At 2,850 rpm, anticlockwise seen from the inlet, this rotor must lift 300 L/min of water by at least 20 m. Its hub, 24 mm long, sits on 22.85 mm of a 19 mm shaft, which steps down for its M12 thread 1.15 mm inside the hub's front face, with a 6 mm key, between a shaft shoulder behind and an M12 nut with a 30 mm washer in front; measured forward from the hub's back face, on which a 24 mm seal's spring presses with 60 N, the casing has its collecting channel at 4.5 to 22 mm, starting at 81 mm radius, and a 66 mm bore at 27.5 to 39 mm that separates suction from pressure. The shaft may bend by an estimated 0.07 mm there, the water reaches 85 °C, the motor gives 7.4 N m, and 4,000 a year are wanted.

Head sets the diameter. At 155 mm the rim runs at 23 m/s, and about half of u²/g gives 28 m with the outlet shut. I estimate 23 m at 300 L/min, still to be tested. A 140 mm wheel would give 23 x (140/155)² = 19 m, which is too little.

The wheel is closed: six backward-curved vanes, 4 mm thick, stand between two shrouds of 4 to 5 mm. That shape needs a core, so it is sand cast in iron, then turned, broached and balanced. The exit is 8 mm wide and open between the vanes, which also lets the core sand out. The vanes end blunt at the rim, because a feathered edge would not fill in iron.

The neck is 65.6 mm across, 0.2 mm clear of the casing all round. That limits leakage and still exceeds the shaft's 0.07 mm of bending. The hub's flat back sets the seal's working length.

CAD program (CadQuery, mm):

```python
"""Impeller. X runs along the shaft, from the inlet toward the motor; the hub's back face is at X = 16."""

from math import cos, radians, sin
import cadquery as cq

IMPELLER_D, EXIT_X, SHROUD, VANES, VANE_T = 155, (1, 9), 4, 6, 4
VANE_WRAP = 107  # leaves a blunt trailing edge, 2.4 thick, at the turned rim
EYE_D, NECK_BORE, NECK_PLAY, EYE_X, NECK_X = 54, 66, 0.4, -21, -9.5
HUB_D = 32
HUB_X = (-8, 16)
IMPELLER_SEAT = 19
KEY_W = 6
KEY_IN_HUB = 2.8


def polar(radius, angle):
    return radius * cos(radians(angle)), radius * sin(radians(angle))


def outline(points):
    """A polygon; a third number rounds that corner."""
    corners = [p[:2] for p in points]
    sketch = cq.Sketch().polygon(corners + corners[:1])
    for u, v, radius in (p for p in points if len(p) == 3):
        sketch = sketch.vertices(cq.selectors.NearestToPointSelector((u, v, 0))).fillet(radius).reset()
    return sketch


def turn(points):
    """Revolves (station, radius) points about the X axis."""
    return cq.Workplane("XY").placeSketch(outline(points)).revolve(360, (0, 0, 0), (1, 0, 0))


def impeller_body():
    rim, neck = IMPELLER_D / 2, (NECK_BORE - NECK_PLAY) / 2
    return turn([(EYE_X, 0), (EYE_X, neck), (NECK_X, neck), (NECK_X, neck + 2.6), (NECK_X + 3, neck + 5), (EXIT_X[0] - SHROUD, rim), (EXIT_X[1] + SHROUD, rim),
                 (EXIT_X[1] + SHROUD + 1, HUB_D / 2 + 2, 2), (HUB_X[1], HUB_D / 2 + 1.5), (HUB_X[1], 0)])


def impeller_passages(reach=IMPELLER_D / 2 + 1):
    """The eye and the channels between backward-curved vanes."""
    water = turn([(EYE_X, 0), (EYE_X, EYE_D / 2), (NECK_X + 6, EYE_D / 2, 8), (EXIT_X[0], IMPELLER_D / 2 - 2), (EXIT_X[0], reach), (EXIT_X[1], reach),
                  (EXIT_X[1], HUB_D / 2 + 1, 8), (HUB_X[0], HUB_D / 2), (HUB_X[0], 0)])
    vane = (
        cq.Workplane("YZ")
        .moveTo(*polar(30, 0))
        .threePointArc(polar(54, 64), polar(80, 114))
        .offset2D(VANE_T / 2)
        .extrude(-EYE_X, both=True)
    )
    trim = (
        cq.Workplane("YZ")
        .transformed(rotate=(0, 0, VANE_WRAP))
        .center(IMPELLER_D / 2, 2 * VANE_T)
        .rect(4 * VANE_T, 4 * VANE_T)
        .extrude(-EYE_X, both=True)
    )
    vane = vane.cut(trim)
    for i in range(VANES):
        water = water.cut(vane.rotate((0, 0, 0), (1, 0, 0), i * 360 / VANES))
    return water


bore = turn([(HUB_X[0], 0), (HUB_X[0], IMPELLER_SEAT / 2), (HUB_X[1] - 0.5, IMPELLER_SEAT / 2), (HUB_X[1], IMPELLER_SEAT / 2 + 0.5), (HUB_X[1], 0)])
keyway = cq.Workplane("XY", origin=(HUB_X[0], 0, 0)).box(
    HUB_X[1] - HUB_X[0], IMPELLER_SEAT / 2 + KEY_IN_HUB, KEY_W, centered=(False, False, True)
)

result = impeller_body().cut(impeller_passages()).cut(bore).cut(keyway)
```
